Design the magnetic core of a 370 W, four-pole, 60 Hz motor that runs in oil inside a conveyor drum.

- Rotor: 55.4 mm across and 110 mm long, turning inside it.
- Winding: 24 coil sides, each of 112 enamelled wires 0.53 mm thick, drawn in from the bore. Each lies in a 0.25 mm paper liner, and copper should fill less than half of its room.
- Flux: about 2.4 mWb a pole; keep the steel near 1.6 T.
- Two iron castings hold the core at its ends, in 96 mm registers 5 mm deep.
- Four M5 screws run along the outside at radius 52.5 mm.
- Rotor and core must stay true to each other through those registers.
- 1,000 cores a year.

Alternating flux rules out solid steel, so the core is a stack of 0.5 mm sheets, stamped and interlocked: 220 of them for the rotor's 110 mm. I make it 96.04 mm outside, a light press in the registers, and 56 mm in the bore, which leaves an air gap of 0.3 mm. With so small a gap, outside and bore are ground true to each other.

Each slot is pear-shaped, which keeps the teeth parallel at 3.6 mm. Behind the slots is a 7 mm yoke. It carries half a pole's flux: 1.2 mWb over 7 × 110 mm, nearly 1.6 T once the sheets' coating is allowed for.

Inside its liner a slot has about 53 mm² of room for 24.7 mm² of copper, or 47 per cent. Its mouth is 2 mm wide, so the wires can be drawn in a few at a time. The tooth tips beside the mouth are 1.3 mm thick, more than twice the sheet, so they punch cleanly.

The part in build123d (millimetres):

```python
"""Stator core."""

from math import cos, radians, sin
from build123d import *

PRESS = 0.04
STATOR_D = 96
STATOR_BORE = 56
STACK_L = 110
SLOTS, SLOT_CIRCLE_R, SLOT_R, SLOT_FLANK, SLOT_MOUTH = 24, 37.8, 3.15, 8.2, 2


def polar(r, angle):
    return r * cos(radians(angle)), r * sin(radians(angle))


def slot_face(r, length=SLOT_FLANK, count=SLOTS):
    """A pear-shaped slot between parallel teeth, about the middle of its round bottom; it narrows toward -x."""
    lean = 180 / count
    x, y = polar(r, 90 + lean)
    dx, dy = polar(length, 180 + lean)
    with BuildSketch() as slot:
        with BuildLine():
            ThreePointArc((x, -y), (r, 0), (x, y))
            Polyline((x, y), (x + dx, y + dy), (x + dx, -y - dy), (x, -y))
        make_face()
    return slot.sketch


stock = 0

slot = slot_face(SLOT_R)
with BuildPart() as core:
    with BuildSketch():
        Circle((STATOR_D + PRESS + stock) / 2)
        Circle((STATOR_BORE - stock) / 2, mode=Mode.SUBTRACT)
        with PolarLocations(SLOT_CIRCLE_R, SLOTS):
            add(slot, mode=Mode.SUBTRACT)
        with PolarLocations(STATOR_BORE / 2, SLOTS):
            Rectangle(SLOT_FLANK, SLOT_MOUTH, mode=Mode.SUBTRACT)
    extrude(amount=STACK_L / 2, both=True)

result = core.part
```
